- Carries two live contact springs on a contactor's hinged iron plate, and insulates them from it and from each other at 125 V DC. With the contactor closed, one spring is at plus and the other at minus.
- Datum: the cover post's axis; u points from the hinge toward the contacts, w across.
- Iron plate: ends at u -5.5; two 3 mm rivets at u -10, w ±9.
- It lies between steel cheeks, 30 apart inside, that end at u -5.5.
- Contact springs: flat, on the same underside, each held by two 3 mm rivets at u 14.5, w ±9.5 and ±17.5. Their rear edges are at u 9.5, their inner edges at w ±4.5.
- The post, of brass and 8.1 across its corners, passes through. The whole swings 5° about an axis at u -35, just below this part.
- A fixed barrier starts at u 22.
- 600 a year.

The piece must insulate, stay stiff and take six rivets without splitting. Glass-epoxy laminate, 3 thick, does all three. A flat outline can be routed from sheet, and 600 a year don't justify a mould.

The root is 28 wide, to move between the cheeks with 1 to spare on each side. Beyond the cheeks it flares to 45, wide enough for both contact springs' rivets with 5 from each hole's centre to the edge. It ends at u 19.5, 2.5 short of the barrier.

Iron and live springs lie on the same face, 15 apart. The brass post stands between them, though, and leaves about 8 of insulating path: 1.5 from iron to post and 6.8 from post to spring. The two springs are 9 apart on that face. Both are ample at 125 V.

The post's hole is 12. The swing shifts the plate by only about 0.5 there, so it stays well clear of the post. Rivet holes are 3.1, and the outer corners are rounded by 2.

The model, in OpenSCAD:

```openscad
// Contactor carrier. x is u and y is w; z is measured from the face of the contactor's base, so the underside lies at z 41.2.

$fn = 96;

BOTH = [-1, 1];
RIVET_HOLE = 3.1;
SHEET = 3;
POLE_FACE = 36;
YOKE_U = [-39.5, -5.5];
CLAPPER_T = 5;
FOLLOW = 0.2;
CLAPPER_TOP = POLE_FACE + FOLLOW + CLAPPER_T;
CARRIER_RIVETS = [for (s = BOTH) [-10, s * 9]];
LEAF_RIVETS = [for (s = BOTH) [-17.5, s * 4]];
POLE_U = 32;
CONTACTOR_POLE = 13.5;
POST_HOLE = 12;
OUTER_R = 2;
INNER_R = 4;
eps = 0.1;

function across(u, w) = [for (s = BOTH) [u, s * w]];

module rounded(outer, inner) {
    offset(r = outer) offset(delta = -outer)
        offset(r = -inner) offset(delta = inner)
            children();
}

module holes(places, d) {
    for (p = places)
        translate(p) circle(d = d);
}

// The insulating plate; leaves: the middle of each contact spring's head, 17.5 ahead of its rivets.
module carrier(leaves) {
    rivets = [for (leaf = leaves, rivet = LEAF_RIVETS) leaf + rivet];
    root = CARRIER_RIVETS[1];
    end = rivets[len(rivets) - 1];
    side = [
        [root.x - 5, root.y + 5],
        [YOKE_U[1] + 2, root.y + 5],
        [end.x - 5, end.y + 5],
        [end.x + 5, end.y + 5]
    ];
    other_side = [for (i = [len(side) - 1 : -1 : 0]) [side[i].x, -side[i].y]];

    translate([0, 0, CLAPPER_TOP])
        linear_extrude(height = SHEET)
            difference() {
                rounded(OUTER_R, INNER_R)
                    polygon(concat(side, other_side));
                holes(concat(CARRIER_RIVETS, rivets), RIVET_HOLE);
            }
}

difference() {
    carrier(across(POLE_U, CONTACTOR_POLE));
    // the cover's post passes
    translate([0, 0, CLAPPER_TOP - eps])
        cylinder(d = POST_HOLE, h = SHEET + 2 * eps);
}
```
